- The load-bearing floor of a delivery robot's round cabin.
- Datum: the cabin's vertical axis at the floor's top face; x runs backward.
- Stands on five posts with M6 threads, at (−175, 0), (0, ±175) and (120, ±110), and on an M6-threaded spindle at (0, 0).
- A plastic liner stands on it, 206 mm in outside radius, with 22 mm ears at (66, ±203.5) and (123, ±175). The ears are held from above.
- A 76 x 130 mm circuit board lies underneath, centred at (132, 0). Technicians must lift it out through the floor. A 100 x 166 mm cover closes that way, with holes at 60 x 153 mm for M3.
- Load: 50 kg of goods, anywhere.
- A soft tray on top bridges anything up to 6 mm high.
- 2,400 a year.

Six supports break the floor into short spans, so a flat plate will do everywhere but behind the opening: 3 mm S235, laser-cut. As a check, take all 490 N midway between the spindle and a side post, 175 mm apart, on a strip only 100 mm wide. That gives 21.4 N m / 150 mm³ = 143 MPa, under the 235 MPa yield.

The outline is a disc of 206 mm radius under the liner's wall, with a round lobe, 22 mm across, beneath each ear. Each lobe has an M4 clinch nut pressed in from below, where nobody could hold a loose one.

An 84 x 138 mm opening passes the board with 4 mm all round. The cover laps it by 8 mm at the long edges and 14 mm at the short ones, and its four M3 threads are tapped in the plate.

Behind the opening only a strip 138 mm long remains, 32 mm wide at its middle and 20 mm at its ends. All 490 N at its middle would give about 260 MPa at the ends if these were held fast, and 352 MPa at the middle if they could turn freely. Both exceed the yield, so the strip as drawn is too weak for the load, by up to 50%. Before the floor is made, it must get a 10 mm square bar of S235, 160 mm long, welded underneath, 3 mm behind the opening and centred on it. Even alone, and free to turn at its ends, the bar would carry the 490 N at 19.6 N m / 167 mm³ = 118 MPa. This spot still needs a test. The posts' screw heads, 3.3 mm high, stay below the tray.

The model, in build123d:

```python
"""Cabin floor. Here the cabin's axis stands at x = -10, and the floor's top face lies at z = 3."""

import math
from dataclasses import dataclass
from build123d import *

CABIN_X = -10
CABIN_R = 206
LINER_EAR_ANGLES = (108, 125)
PLATE = 3
CLEAR = {3: 3.4, 4: 4.5, 5: 5.5, 6: 6.6, 12: 13.5}  # ISO 273, medium
CLINCH = {3: (6.3, 1.5, 4.2), 4: (7.9, 2, 5.4)}
CORNER = 4
CABIN_POSTS = ((-185, 0), (-10, -175), (-10, 175), (110, -110), (110, 110))
HATCH_X = 122
HATCH_OPENING = (84, 138)
HATCH_SCREWS = (60, 153)


def tan(degrees):
    return math.tan(math.radians(degrees))


def polar(radius, degrees):
    return radius * math.cos(math.radians(degrees)), radius * math.sin(math.radians(degrees))


def both_sides(points):
    """Each point and its mirror image across the middle plane y = 0."""
    return [(p[0], side * p[1], *p[2:]) for p in points for side in (-1, 1)]


def peg(start, way, diameter, length, draft=0.0):
    """A round boss or core pin; it widens from start by draft."""
    plane = Plane(start, z_dir=way)
    if not draft:
        return Solid.make_cylinder(diameter / 2, length, plane)
    return Solid.make_cone(diameter / 2, diameter / 2 + length * tan(draft), length, plane)


def liner_ears():
    return [(CABIN_X - x, y) for x, y in both_sides([polar(CABIN_R + 8, angle) for angle in LINER_EAR_ANGLES])]


@dataclass
class Panel:
    """A flat part of a sheet-metal piece: its sketch, its tapped holes by thread, the folds that leave it,
    its clinch nuts as (thread, 1 on top or -1 underneath, places), and its drilled and its reamed holes by diameter."""
    face: Sketch
    taps: dict = None
    folds: tuple = ()
    nuts: tuple = ()
    drilled: dict = None
    reamed: dict = None


def folded(panel, thickness, place=Location()):
    """Each panel of a piece, and where it lies once folded."""
    yield panel, place
    for fold in panel.folds:
        turn = Pos(0, 0, fold.centre(thickness)) * Rot(0, -fold.angle, 0) * Pos(0, 0, -fold.centre(thickness))
        yield from folded(fold.panel, thickness, place * fold.start() * turn)


def jig_holes(blank, thickness):
    """(kind, diameter, place on the upper face) of each hole that is made after bending."""
    holes = []
    for panel, place in folded(blank, thickness):
        sets = [*(("tap", *taps) for taps in (panel.taps or {}).items()), *(("ream", *bores) for bores in (panel.reamed or {}).items()),
                *(("drill", *bores) for bores in (panel.drilled or {}).items()), *(("drill", CLINCH[thread][2], spots) for thread, _, spots in panel.nuts)]
        holes += [(kind, d, Plane(place * Pos(*spot, thickness))) for kind, d, spots in sets for spot in spots]
    return holes


def pierced(face, *holes):
    """A sketch with round holes, each set given as (diameter, places)."""
    with BuildSketch() as sketch:
        add(face)
        for diameter, spots in holes:
            with Locations(*spots):
                Circle(diameter / 2, mode=Mode.SUBTRACT)
    return sketch.sketch


def grid(pitch, centre=(0, 0)):
    """The four corners of a hole pattern."""
    return [(centre[0] + u * pitch[0] / 2, centre[1] + v * pitch[1] / 2) for u in (-1, 1) for v in (-1, 1)]


HATCH_SPOTS = grid(HATCH_SCREWS, (HATCH_X, 0))


def cabin_floor_blank():
    with BuildSketch() as floor:
        with Locations((CABIN_X, 0)):
            Circle(CABIN_R)
        with Locations(*liner_ears()):
            Circle(11)
        with Locations((HATCH_X, 0)):
            RectangleRounded(*HATCH_OPENING, CORNER, mode=Mode.SUBTRACT)
    return Panel(pierced(floor.sketch, (CLEAR[6], [*CABIN_POSTS, (CABIN_X, 0)])), {3: HATCH_SPOTS}, nuts=[(4, -1, liner_ears())])


blank = cabin_floor_blank()
thickness = PLATE

with BuildPart() as piece:
    for panel, place in folded(blank, thickness):
        extrude(place * panel.face, amount=thickness, dir=Plane(place).z_dir)
        for fold in panel.folds:
            start = Plane(place * fold.start())
            with BuildSketch(Plane(start.origin, start.y_dir, start.x_dir)):
                Rectangle(fold.width, thickness, align=(Align.CENTER, Align.MIN))
            revolve(axis=Axis(start.origin + start.z_dir * fold.centre(thickness), start.y_dir * (-1 if fold.angle > 0 else 1)), revolution_arc=abs(fold.angle))
    for _, diameter, hole in jig_holes(blank, thickness):
        add(peg(hole.origin, -hole.z_dir, diameter, thickness), mode=Mode.SUBTRACT)

result = piece.part
```
